A lidar stands on top of a barn robot, and this cover keeps rain, dust and droppings off it and hides the screws of the plate that carries it. That plate is round, 206 mm across and 3 mm thick, and its underside is the datum. The cover goes over it and is fastened from below by four M4 screws, 8 mm long, at 45° to the robot's axes on a radius of 90 mm. Four screw heads stand 3 mm above the plate, within 80 mm of its centre. Nothing may rise more than 50 mm above the datum or reach beyond a radius of 115 mm. Water has to run off, and nothing may show from above. It sees sun, ammonia, −15 to 40 °C and a hand's push now and then. We build 300 a year.

It needs a smooth top and threads inside, in a plastic that stands sunlight. Injection moulding in ASA gives skin and bosses in one shot; a thermoformed shell would need bosses glued in. At 300 a year the tool is justified only because it stays simple, with no slides.

The cap is a shallow dome, 212 mm across and 42.7 mm high, with a crown of about 231 mm radius that sheds water. A 22 mm radius leads into a rim only 3 mm upright, so it leaves the mould easily. The wall is 2.4 mm.

The rim drops over the plate with 0.6 mm of play all round and hides its edge. Four bosses end 3 mm up, on the plate's top. They taper for release and take M4 inserts, 6 mm long, set hot afterwards. The gate is at the rim, out of sight.

The part in CadQuery (millimetres):

```python
"""Tower cap."""

import math
import cadquery as cq

G11 = 3.04
P6 = 6.35
TOWER_TOP = 1286
CAP_R = 106
CAP_TOP = 1335
CAP_WALL = 2.4
CAP_SCREW_R = 90
CAP_Z = TOWER_TOP + P6


def sin(degrees):
    return math.sin(math.radians(degrees))


def cos(degrees):
    return math.cos(math.radians(degrees))


CAP_SCREWS = [(CAP_SCREW_R * cos(a), CAP_SCREW_R * sin(a)) for a in range(45, 360, 90)]


def dome(wall):
    """A spherical crown on a rounded rim."""
    height, knuckle = CAP_TOP - CAP_Z, 22
    reach, drop = CAP_R - knuckle, height - 3
    crown = (reach**2 + drop**2 - knuckle**2) / (2 * (drop - knuckle))
    turn = math.degrees(math.asin(reach / (crown - knuckle)))

    def on_knuckle(angle):
        return (reach + (knuckle - wall) * sin(angle), 3 + (knuckle - wall) * cos(angle))

    def on_crown(angle):
        return ((crown - wall) * sin(angle), height - crown + (crown - wall) * cos(angle))

    return (
        cq.Workplane("XZ")
        .moveTo(0, height - wall)
        .lineTo(0, 0)
        .lineTo(CAP_R - wall, 0)
        .lineTo(CAP_R - wall, 3)
        .threePointArc(on_knuckle((90 + turn) / 2), on_knuckle(turn))
        .threePointArc(on_crown(turn / 2), (0, height - wall))
        .close()
        .revolve(360, (0, 0, 0), (0, 1, 0))
    )


def cap_room():
    """The room under the cap, round four bosses with holes for threaded inserts"""
    boss = cq.Solid.makeCone(4.3, 4.8, CAP_TOP - CAP_Z).cut(
        cq.Solid.makeCone(2.52, 2.1, CAP_TOP - CAP_Z)
    )
    bosses = (
        cq.Workplane("XY", origin=(0, 0, G11))
        .pushPoints(CAP_SCREWS)
        .eachpoint(lambda loc: boss.moved(loc), useLocalCoordinates=True)
    )
    return dome(CAP_WALL).cut(bosses)


result = dome(0).cut(cap_room())
```
